A lift rotor has two hinged blades. Each has a finished inner core that carries the pull; design the outer body that gives it its aerodynamic shape.

- Datum: the hinge axis and mid-height of the root. The rotor's axis is 45 mm behind.
- Core, in PA6-GF30: an eye 36 mm across and 6.2 mm thick on a bush 16 mm across and 12 mm high. It is 4.8 mm thick at 84 mm and 1.6 mm at its end, 428 mm out. Pips on both faces, at 138, 211, 314 and 405 mm, come flush with the finished surface. An aluminium tang on the bush lies inside the core; a 4 mm hole, open on both faces, goes through both 40 mm straight out. The eye has a flat for its gate, 17.6 mm behind the hinge axis.
- 25 mm washers lie on both ends of the bush.
- A pair must lift 170 N within 7.5 N m, and about 345 N within 15 N m, turning clockwise from above.
- At the blades' height the hub's boss, 26 mm across, stands on the rotor's axis; nothing else stands within 700 mm of that axis.
- Rain, grit, spray and sunlight.
- 2,400 a year.

Torque is the tight limit, so I use the free room for a large, slow rotor. The tip is 501 mm from the hinge, which makes the propeller 1092 mm across. I expect 170 N at 2670 rpm with 7.4 N m.

The chord is 84 mm at 120 mm out and falls to 34 mm at the tip. The pitch angle falls from 18.5° to 5.9° over the same length, for a pitch of about 14 inches. Both edges end in a 1 mm land, since a knife edge would neither fill nor last.

The body is injection-moulded over the core as a second shot. PA6-GF30 is the core's own material, so the two fuse. Splitting the thickness also keeps voids out of the 12 mm root. The skin is about 2.7 mm over the thick part of the section as far as 300 mm out, and thinner beyond. The pips keep the core centred in the mould.

At the hinge the body becomes a plain disc, 42 mm across and as high as the bush, so that it turns between the washers.

The model, in CadQuery:

```python
"""Clockwise blade."""

import math
import cadquery as cq

DRAFT = 1.5
SIDES = (1, -1)
PIVOT = 45
ROOT_T = 12
ROOT_D = 42
BLADE_BUSH = 16
PROPELLER_D = 1092
BLADE_ROWS = [(4, 20, 0, 40, 0, 1, 11.4), (30, 20, 0, 40, 0, 1, 11.4), (50, 19, 0.4, 48, 4, 0.9, 11.2), (84, 19, 4, 74, 17, 0.15, 10.2), (120, 21, 5, 84, 18.5, 0, 9.4),
              (200, 20, 5, 77, 13, 0, 8.4), (300, 18, 4.5, 63, 9.3, 0, 6.8), (400, 15, 4, 49, 7.2, 0, 4.8), (PROPELLER_D / 2 - PIVOT, 11, 3, 34, 5.9, 0, 2.6)]
BLADE_LAND = 1
BLADE_CAMBER = 0.027
BLADE_SHAPE = [(0, 0, 0), (0.04, 0.44, 0.6), (0.12, 0.9, 0.96), (0.26, 1, 1), (0.45, 0.76, 1), (0.62, 0.48, 1), (0.8, 0.24, 0.98), (0.94, 0.07, 0.72), (1, 0, 0)]
CORE_SKIN, CORE_END, CORE_D, CORE_T, CORE_PIP, CORE_PIPS = 2.7, 440, 36, 6.2, 4, (11, 15, 20, 24)  # pips at these sections centre the core in the second mould
CORE_SHAPE = [(0, 0, 0), (0.04, 0.38, 0.62), (0.1, 0.72, 0.95), (0.2, 0.95, 1), (0.35, 1, 1), (0.67, 0.7, 1), (0.8, 0.44, 1), (0.9, 0.22, 0.95), (0.96, 0.09, 0.62), (1, 0, 0)]
CORE_GATE_X, GATE_SIZE = 0.4 - CORE_D / 2, 2.2  # a flat behind the eye takes the core's gate
CORE_SPAN, CORE_THICKEST = (0.07, 0.62, 0.93), 0.26  # on the chord: where it starts, and where it ends in the foil and in the root
TANG_PIN = (40, 0, 4)  # a pin of the first mould clocks the tang by this hole, which the skin then fills


def slope(degrees):
    return math.tan(math.radians(degrees))


def lathe(points):
    """A body of revolution about an upright axis, from radius and height."""
    return cq.Workplane("XZ").polyline(points).close().revolve(360, (0, 0), (0, 1))


def on_camber(row, t, lift=0):
    """The point that lies so far over the camber line, at that share of the chord."""
    x, lead, rise, chord, pitch, *_ = row
    camber = BLADE_CAMBER * chord * min(pitch / 5, 1)
    across = t * chord * math.cos(math.radians(pitch))
    down = t * chord * math.sin(math.radians(pitch))
    return cq.Vector(x, lead - across, rise - down + 4 * camber * t * (1 - t) + lift)


def blade_section(row, shape=BLADE_SHAPE, skin=0, span=(0, 1, 1)):
    """A cambered section with a narrow land at each edge; toward the root it becomes blunt."""
    *_, blunt, thick = row
    swell = max(thick - 2 * skin - BLADE_LAND, 0.6)
    width = span[2] - (span[2] - span[1]) * (1 - blunt) ** 3 - span[0]
    upper, lower = (
        [on_camber(row, span[0] + t * width, side * (BLADE_LAND + swell * (foil + (root - foil) * blunt)) / 2) for t, foil, root in shape]
        for side in SIDES
    )
    parameters = [t for t, *_ in shape]
    return cq.Wire.assembleEdges([
        cq.Edge.makeSpline(upper, parameters=parameters),
        cq.Edge.makeLine(upper[-1], lower[-1]),
        cq.Edge.makeSpline(lower, parameters=parameters),
        cq.Edge.makeLine(lower[0], upper[0]),
    ])


def blade_rows():
    """The rows at steps that widen toward the tip, on curves that never overshoot them."""
    steps = [b[0] - a[0] for a, b in zip(BLADE_ROWS, BLADE_ROWS[1:])]
    rates = [[(v - u) / h for u, v in zip(a, b)] for a, b, h in zip(BLADE_ROWS, BLADE_ROWS[1:], steps)]
    slopes = [rates[0], *([2 * p * q / (p + q) if p * q > 0 else 0 for p, q in zip(a, b)] for a, b in zip(rates, rates[1:])), rates[-1]]
    rows, count = [], 28
    for i in range(count + 1):
        x = BLADE_ROWS[0][0] + sum(steps) * (i / count) ** 1.4
        k = max(j for j in range(len(steps)) if BLADE_ROWS[j][0] <= x + 1e-6)
        t, h = (x - BLADE_ROWS[k][0]) / steps[k], steps[k]
        rows.append([(1 + 2 * t) * (1 - t) ** 2 * a + t * (1 - t) ** 2 * h * p + t * t * (3 - 2 * t) * b + t * t * (t - 1) * h * q
                     for a, b, p, q in zip(BLADE_ROWS[k], BLADE_ROWS[k + 1], slopes[k], slopes[k + 1])])
    return rows


def with_root(foil, d, thick):
    half, r = thick / 2, d / 2
    eye = cq.Workplane("XY").circle(r - 4).extrude(ROOT_T, both=True)
    root = lathe([(BLADE_BUSH / 2, half), (r - 0.2, half), (r, 0), (r - 0.2, -half), (BLADE_BUSH / 2, -half)])
    return cq.Workplane(obj=foil).cut(eye).union(root)


def whole_blade():
    return with_root(cq.Solid.makeLoft([blade_section(row) for row in blade_rows()]), ROOT_D, ROOT_T)


def core_body():
    rows = [row for row in blade_rows() if row[0] < CORE_END]
    lean = ROOT_T * slope(DRAFT)
    foil = cq.Solid.makeLoft([blade_section(row, CORE_SHAPE, CORE_SKIN, CORE_SPAN) for row in rows])
    pin = cq.Workplane("XY").center(*TANG_PIN[:2]).circle(TANG_PIN[2] / 2).extrude(ROOT_T, both=True)
    flat = (
        cq.Workplane("XZ")
        .polyline([(-CORE_D, -ROOT_T), (CORE_GATE_X + lean, -ROOT_T), (CORE_GATE_X, 0), (CORE_GATE_X + lean, ROOT_T), (-CORE_D, ROOT_T)])
        .close()
        .extrude(10, both=True)
    )
    return with_root(foil, CORE_D, CORE_T).cut(pin).cut(flat)


def core_gate_mark():
    """What is left of the core's gate; the skin closes over it."""
    side = GATE_SIZE + 0.2
    return cq.Workplane("YZ").workplane(offset=CORE_GATE_X - 0.12).rect(side, side).extrude(1.12)


def core_pips():
    rows = blade_rows()
    r, tip = CORE_PIP / 2, CORE_PIP / 2 - ROOT_T * slope(3)
    pip = lathe([(0, -ROOT_T), (tip, -ROOT_T), (r, 0), (tip, ROOT_T), (0, ROOT_T)])
    return [pip.translate(on_camber(rows[n], CORE_THICKEST)) for n in CORE_PIPS]


def make_left_hand_blade():
    """Turns anticlockwise, seen from above."""
    blade = whole_blade().cut(core_body())
    for pip in core_pips():
        blade = blade.cut(pip)
    return blade.cut(core_gate_mark())


result = make_left_hand_blade().mirror("XZ")
```
